Six arms of a spraying drone meet at its hub. This plate ties their roots together; one lies on top of them and one below, so we need 2,000 a year.

Positions are from the hub's axis:
- Arms every 60° from 0°. Each root has a flat face with M4 threads at 71 and 83 mm radius, and holes for 4 mm spring pins at 65 and 77 mm.
- M3 posts for an electronics deck stand on the upper plate at 71 mm radius, at 30°, 150°, 210° and 330°.
- A round circuit board, 114 mm across, is lowered through the middle once both plates are fitted.
- The housing leaves room out to 91 mm radius.

At peak lift every arm pushes or pulls the plate radially with 1.3 kN, all six at once. The pins must take this and aim the arms. The housing is closed, but expect damp.

The plate is a flat ring under in-plane load, so I laser cut it from 2 mm 6061-T6 and anodise it.

The bore is 120 mm, which passes the 114 mm board with 3 mm all round. The outside is 176 mm, inside the housing's 182 mm. That leaves a band 28 mm wide.

The weakest section runs through the four holes at an arm: 28 - 2 x 4.3 - 2 x 4 = 11.4 mm, or 22.8 mm². Six equal radial loads of 1.3 kN pull the ring with at most 1.3 kN, so about 57 MPa. Bending of the ring adds roughly as much again, still well under the alloy's yield of about 240 MPa.

The screw holes are 4.3 mm and only clamp. The 4 mm pin holes are drilled in a jig after cutting, because they set each arm's direction. I cut six M3 clearance holes, midway between the arms, though at most four are used: the plate then fits in any of its six positions and either way up.

The part in build123d (millimetres):

```python
"""Hub plate."""

import math
from build123d import *

ARMS = 6
ARM_STEP = 360 // ARMS
M3_CLEAR = 3.4
M4_CLOSE = 4.3
PLATE_OUT, PLATE_IN, PLATE_T = 88, 60, 2
HUB_SCREWS_R, HUB_PINS_R, HUB_PIN_D = (71, 83), (65, 77), 4  # two pins in each plate aim the arm and take its moment in shear
STANDOFF_R = 71
CUT = Mode.SUBTRACT


def polar(r, angle, z=0):
    return Vector(r * math.cos(math.radians(angle)), r * math.sin(math.radians(angle)), z)


HUB_PINS = [polar(r, k * ARM_STEP) for k in range(ARMS) for r in HUB_PINS_R]
drilled = True

with BuildPart() as plate:
    with BuildSketch():
        Circle(PLATE_OUT)
        Circle(PLATE_IN, mode=CUT)
        for r in HUB_SCREWS_R:
            with PolarLocations(r, ARMS):
                Circle(M4_CLOSE / 2, mode=CUT)
        with PolarLocations(STANDOFF_R, ARMS, start_angle=ARM_STEP / 2):
            Circle(M3_CLEAR / 2, mode=CUT)
        if drilled:
            with Locations(*HUB_PINS):
                Circle(HUB_PIN_D / 2, mode=CUT)
    extrude(amount=PLATE_T)

result = plate.part
```
